Inside an RJ45 jack, eight spring contacts and a small circuit board need holding above the port. Positions in mm: x and z from the jack's axis, y back from its front.

1. The body's bore is 13 wide up to z 6, then 10.5 wide up to z 7.25, with 0.4 chamfers on the corners where it steps in. The port's roof is at z 2.6; below it the bore is 11.9 wide, which leaves a ledge on each side to carry this piece.
2. The contacts' legs span x ±3.82, with tops at z 6.175; their front bends reach y 1.78. Plugs push them up with up to 21 N in all.
3. The small board is 9.4 wide and 0.8 thick, underside z 4.93, y 3.1 to 7.2. It enters from the rear.
4. A main board closes the space at y 11.6. The contacts are soldered into it with this piece in place. It also holds the wire blades, whose soldered tails stand 0.4 out of its front at z 3.7, out to x ±4.4.
5. The front plate's rear wall (y 9.6 to 10.7, top z 1.7) must not lift; x ±4.85 to ±5.9 is free above it. Its side tabs fill |x| over 6.05, z 3.35 to 6.65, to y 4.05.
6. V-0. 500,000 yearly.

Soldering close by rules out a plastic that softens early, so this is moulded in PBT with 30 per cent glass, V0.

It is a channel, 8.2 wide inside, whose roof lies on the contacts' legs and takes their upward push. About 1 mm of plastic remains above them. Side slots 0.9 high take the small board and stop it at the front. Channel and slots widen toward the rear, so one core forms them and the board slides in the same way.

The outside follows the bore with 0.05 play at the rear, narrows toward the front with its draft, and is cut away at the front for the plate's tabs. Two feet reach down to z 1.75, 0.05 above the plate's rear wall. Their front edges slope, so they slide over that wall as the group is pushed in.

CAD program (CadQuery, mm):

```python
"""Holder."""

from math import radians, sqrt, tan
import cadquery as cq

DRAFT = 0.5
WALL = 0.75
PLAY = 0.05
FACE_W = 14.5
FACE_H = 16
PORT_W, PORT_H, PORT_FLOOR = 11.9, 6.8, -4.2
PORT_ROOF = PORT_FLOOR + PORT_H
COMB_Y = 9.6
COMB_TOP = 1.7
TAB_Y = 4.1
BORE_W, BORE_H = FACE_W - 2 * WALL, FACE_H - 2 * WALL
EAR_IN = 5.25
EAR_ROOT, ROOT_CHAMFER = 6, 0.4
GAP = 0.15
BOARD_Y = 11.6
TAIL_OUT = 0.4
CONTACT_T = 0.45
LEG_Z = 5.95
COMP_W = 9.4
COMP_Y = 3.1
COMP_T = 0.8
COMP_Z = LEG_Z - CONTACT_T / 2 - COMP_T
HOLDER_Y, CHANNEL_W = 1.8, 8.2
FOOT_IN, FOOT_OUT, FOOT_Z, FOOT_LEAD = COMP_W / 2 + GAP, PORT_W / 2 - PLAY, COMB_TOP + PLAY, 0.6


def across(y):
    """The plane across the plug's axis at y; its normal points to the front."""
    return cq.Workplane("XZ", origin=(0, y, 0))


def lean(depth):
    return abs(depth) * tan(radians(DRAFT))


def bore_section(play=0, draft=0):
    """The outline of the body's bore above the port, drawn in by the play and draft."""
    inset = play + draft
    side, root = BORE_W / 2 - inset, EAR_ROOT - inset
    ear, top = EAR_IN - inset, BORE_H / 2 - inset
    c = ROOT_CHAMFER + (2 - sqrt(2)) * draft  # the chamfer's face leans as well
    right = [(side, PORT_ROOF + draft), (side, root), (ear + c, root), (ear, root + c), (ear, top)]
    return right + [(-u, v) for u, v in reversed(right)]


def cavity(y, width, v0, v1):
    """A cavity from y to the board, which widens by the draft."""
    draft = lean(BOARD_Y - y)
    return (
        across(y)
        .center(0, (v0 + v1) / 2)
        .rect(width, v1 - v0)
        .workplane(offset=y - BOARD_Y)
        .rect(width + 2 * draft, v1 - v0 + 2 * draft)
        .loft(ruled=True)
    )


# its skids ride on the body's ledges and roof the port
holder = (
    across(BOARD_Y)
    .polyline(bore_section(PLAY))
    .close()
    .workplane(offset=BOARD_Y - HOLDER_Y)
    .polyline(bore_section(PLAY, lean(BOARD_Y - HOLDER_Y)))
    .close()
    .loft(ruled=True)
)

# feet over the front plate's rear wall keep it from lifting
barb_z = FOOT_Z + lean(BOARD_Y - COMB_Y)
foot = (
    cq.Workplane("YZ", origin=(FOOT_IN, 0, 0))
    .polyline([
        (COMB_Y - FOOT_LEAD, PORT_ROOF + GAP),
        (COMB_Y, barb_z),
        (BOARD_Y, FOOT_Z),
        (BOARD_Y, PORT_ROOF + GAP),
    ])
    .close()
    .extrude(FOOT_OUT - FOOT_IN)
    .edges("|X")
    .edges(cq.selectors.NearestToPointSelector(((FOOT_IN + FOOT_OUT) / 2, COMB_Y, barb_z)))
    .fillet(0.5)
)
holder = holder.union(foot).union(foot.mirror("YZ"))

# room for the face's tabs
tabs = (
    across(TAB_Y)
    .pushPoints([(s * (PORT_W + BORE_W) / 4, BORE_H / 2) for s in (-1, 1)])
    .rect((BORE_W - PORT_W) / 2, BORE_H)
    .extrude(TAB_Y)
)
holder = holder.cut(tabs)

# its roof backs the contacts' legs
holder = holder.cut(cavity(HOLDER_Y, CHANNEL_W, 0, LEG_Z + CONTACT_T / 2))

# slots for the compensation board
holder = holder.cut(cavity(COMP_Y - PLAY, COMP_W + 2 * PLAY, COMP_Z - PLAY, COMP_Z + COMP_T + PLAY))

# room for the blades' soldered tails
tails = (
    across(BOARD_Y)
    .center(0, (COMP_Z + GAP) / 2)
    .rect(COMP_W + 2 * GAP, COMP_Z + GAP)
    .extrude(2 * TAIL_OUT)
)
holder = holder.cut(tails)

result = holder
```
